The filling of a sandwich panel for a baggage door that is lifted by hand. It keeps two 0.5 mm aluminium skins apart and is bonded to both.

- Finished panel: 19 mm thick, 612.8 × 358.8 mm, corners R72.4.
- Two plywood blocks, 50 mm square with R6 corners and as thick as the filling, take the latches' clamping. Their centres are 172 mm left and right of the panel's centre and 141.5 mm below it.
- Hinge rivets enter through the top edge, 11.8 mm behind the panel's front face and within 215 mm of the centre. Before they are set they reach 6.3 mm into the panel.
- Bags lean on the panel with 200 N, spread over 200 mm or more.
- Some damp may get past the edge sealant.
- 20,000 a year.

The blocks take the latches' clamping, so the filling only has to hold the skins apart and carry a little shear. Rigid polystyrene foam board does that at about 0.13 kg, and its closed cells take up little water.

The board is 18 mm thick, which leaves 0.5 mm for each skin, and has the panel's full outline. Each block gets a 50.6 mm square pocket, 0.3 mm loose a side, so it drops in without crushing the foam. Below the pockets 12.6 mm of foam remains.

Along the top edge a relief 460 mm long and 6.5 mm deep clears all the rivets at once. One long relief is simpler to cut than six short ones. Pockets and relief go right through the board, so a router cuts everything in one setting from one side.

CAD program (CadQuery, mm):

```python
"""Core."""

import cadquery as cq

CUTOUT_W, CUTOUT_H, CUTOUT_FIT = 635, 381, 2  # standard 25 x 15 in cut-out in the vehicle's wall; the door's frame is 2 mm smaller on each side
CUTOUT_R = 83.5
CORNER_X, CORNER_Y = CUTOUT_W / 2 - CUTOUT_R, CUTOUT_H / 2 - CUTOUT_R
WALL = 1.5
WEB_R = CUTOUT_R - CUTOUT_FIT
SILL_R = WEB_R - WALL
CORE_T = 18
BACKER = 50
BACKER_R = 6
BACKER_FIT = 0.3
RELIEF_DEPTH = 6.5  # room in the core for the rivets' tails
HINGE_L = 460
CURL_R = 1.6
LEAF_T = 1.2
GAP = 2 * (CURL_R + LEAF_T)  # the folded hinge sets the gap all round
TRIM_R = SILL_R - GAP
PANEL_R = TRIM_R - WALL - 0.5  # a channel with a 1.5 mm wall edges the panel, with 0.5 mm of sealant between them
LATCH_X = 172
LATCH_Y = -141.5
LATCHES = [(-LATCH_X, LATCH_Y), (LATCH_X, LATCH_Y)]
PANEL = (2 * (CORNER_X + PANEL_R), 2 * (CORNER_Y + PANEL_R), PANEL_R)

backers = (
    cq.Workplane("XY")
    .pushPoints(LATCHES)
    .box(BACKER + 2 * BACKER_FIT, BACKER + 2 * BACKER_FIT, CORE_T, centered=(True, True, False))
    .edges("|Z")
    .fillet(BACKER_R)
)

relief = (
    cq.Workplane("XY", origin=(0, CORNER_Y + PANEL_R - RELIEF_DEPTH, 0))
    .box(HINGE_L, BACKER, CORE_T, centered=(True, False, False))
    .edges("|Z")
    .fillet(BACKER_R)
)

core = (
    cq.Workplane("XY")
    .box(PANEL[0], PANEL[1], CORE_T, centered=(True, True, False))
    .edges("|Z")
    .fillet(PANEL[2])
    .cut(backers)
    .cut(relief)
)

result = core
```
